Tubes at up to 100 °C must stay visible under a cover that a user lifts off by hand, with roughly 11 N, and that doesn't rattle when its block shakes at 37 m/s² in every horizontal direction. It stands on a ledge of 114.7 × 78.7 mm round a crown of 111 × 75 mm with 5.5 mm corners, which rises 7.5 mm and leans in by 0.6°; taking heights from the ledge, the crown's long sides have notches centred 26 mm either side of the middle, 6 mm wide, 0.7 mm deep and open from 0.7 to 3.9 mm, with sloping tops. The tallest tubes end at 21.7 mm, the machine's height limit lies at 47.5 mm, and the yearly need is 2,000.

To show the tubes and stand 100 °C, the lid is moulded in clear polycarbonate; acrylic would soften. It is a plain box with 1.5 mm walls, 24.5 mm high. Inside it measures 23 mm, which clears the tallest tubes by 1.3 mm.

The walls have 0.3 mm of play round the crown. Four upright ribs on the long walls take it up crosswise: they overlap the crown by about 0.16 mm and press on it. The lid weighs about 31 g, so shaking pushes it with only 0.031 × 37 = 1.1 N, which lengthwise the ribs' friction must hold.

Each rib has a bead, 2.8 mm above the rim, that reaches about 0.25 mm into a notch. When the lid is lifted, the notch's sloping top bends the wall outward and frees the bead, so no latch is needed. This grip and the 11 N are still to be tested.

The beads stand only about 0.25 mm proud of the ribs, so they strip off the mould's core without slides. The walls taper by 0.6°.

The model, in CadQuery:

```python
"""Lid."""

import cadquery as cq


def four(x, y):
    return [(i * x, j * y) for j in (-1, 1) for i in (-1, 1)]


CROWN = (111, 75)
NOTCH_X = 26
LID_H, BEAD_Z = 24.5, 2.8  # the lid clears screw-cap tubes, 45 long
LID_WALL, LID_PLAY, LID_GRIP, BEAD = 1.5, 0.3, 0.2, 0.25


def slab(size, r, height, draft):
    """A rounded rectangle from z = 0 up, which narrows by the draft."""
    outline = cq.Sketch().rect(*size).vertices().fillet(r)
    return cq.Workplane("XY").placeSketch(outline).extrude(height, taper=draft)


def grown(size, by):
    return size[0] + 2 * by, size[1] + 2 * by


inside = grown(CROWN, LID_PLAY)
lid = slab(grown(inside, LID_WALL), 6.5, LID_H, 0.6).faces(">Z").edges().fillet(2)
lid = lid.cut(slab(inside, 5.3, LID_H - LID_WALL, 0.6))

# ribs that press on the crown, each with a bead; they narrow from the ceiling down
ceiling = cq.Plane(origin=(0, 0, LID_H - LID_WALL), xDir=(1, 0, 0), normal=(0, 0, -1))
ribs = (
    cq.Workplane(ceiling)
    .pushPoints(four(NOTCH_X, CROWN[1] / 2 - LID_GRIP + 0.4))
    .rect(5.5, 1.2)
    .extrude(LID_H - LID_WALL, taper=0.6)
)
bead = cq.Workplane("YZ").circle(0.7).extrude(4.5 / 2, both=True).val()
beads = (
    cq.Workplane("XY", origin=(0, 0, BEAD_Z))
    .pushPoints(four(NOTCH_X, CROWN[1] / 2 - LID_GRIP - BEAD + 0.7))
    .eachpoint(lambda loc: bead.moved(loc), useLocalCoordinates=True)
)

result = lid.union(ribs).union(beads)
```
